The small mirror of a space telescope hangs face down above the large one. This part holds it and also hides the sky behind it. Origin: the part's lower face, on the optical axis; z up.

- Mirror: glass, 76 mm across, 150 g; its flat back lies at z = 10.
- Three vanes of 430 stainless, 4 mm thick and 120 degrees apart, touch it at radius 45 up to z = 25. Their shoulders support its lower face from radius 42 to 45.
- The detector looks up from a 1.5 mm hole at z = -872, through a 42 mm opening at z = -464. It may see only mirror and holder, never sky.
- Shadow on the large mirror: at most 120 mm across.
- Launch 8 g; vacuum.
- One a year.

The vanes are 430 stainless, so the cell is too. They weld together and grow alike.

It is turned from both ends. The body is 90 mm across, to meet the vanes at radius 45, and 30 mm tall, which gives each vane 25 mm of side to be welded to. A seat 76.1 mm wide and 10 mm deep takes the mirror, with 0.05 mm of glue all round. A 2 mm vent, drilled on the axis from the seat out through the top, lets out the air behind the mirror. Under a solid back that air would push the mirror out in vacuum with up to 460 N (0.101 MPa on 76 mm), where the launch pulls with only 12 N. The vent has to be kept free of glue. The mirror hides it from the detector.

The body alone would let in sky. A ray from one edge of the small hole past the far edge of the 42 mm opening rises to radius 45.7 at the lower face and about 47 near the top, outside the 45 mm body. So a brim 2 mm thick and 110 mm across closes the top. It starts 3 mm above the vanes' ends and keeps the shadow under 120 mm.

The model, in build123d:

```python
"""Secondary cell."""

from build123d import *

BOND = 0.1
BAFFLE_D = 90
SECONDARY_R = 38
CELL_H = 30
CELL_BRIM = 110
VENT_D = 2
CUT = Mode.SUBTRACT


def rounds(d, z0, z1, spots=((0, 0),), mode=Mode.ADD):
    with Locations(*[(x, y, (z0 + z1) / 2) for x, y in spots]):
        Cylinder(d / 2, abs(z1 - z0), mode=mode)


def holes(d, z0, z1, spots=((0, 0),)):
    rounds(d, z0, z1, spots, CUT)


with BuildPart() as cell:
    rounds(BAFFLE_D, 0, CELL_H)
    rounds(CELL_BRIM, CELL_H - 2, CELL_H)
    holes(2 * SECONDARY_R + BOND, 0, 10)
    holes(VENT_D, 0, CELL_H)  # lets out the air behind the mirror; keep it free of glue

result = cell.part
```
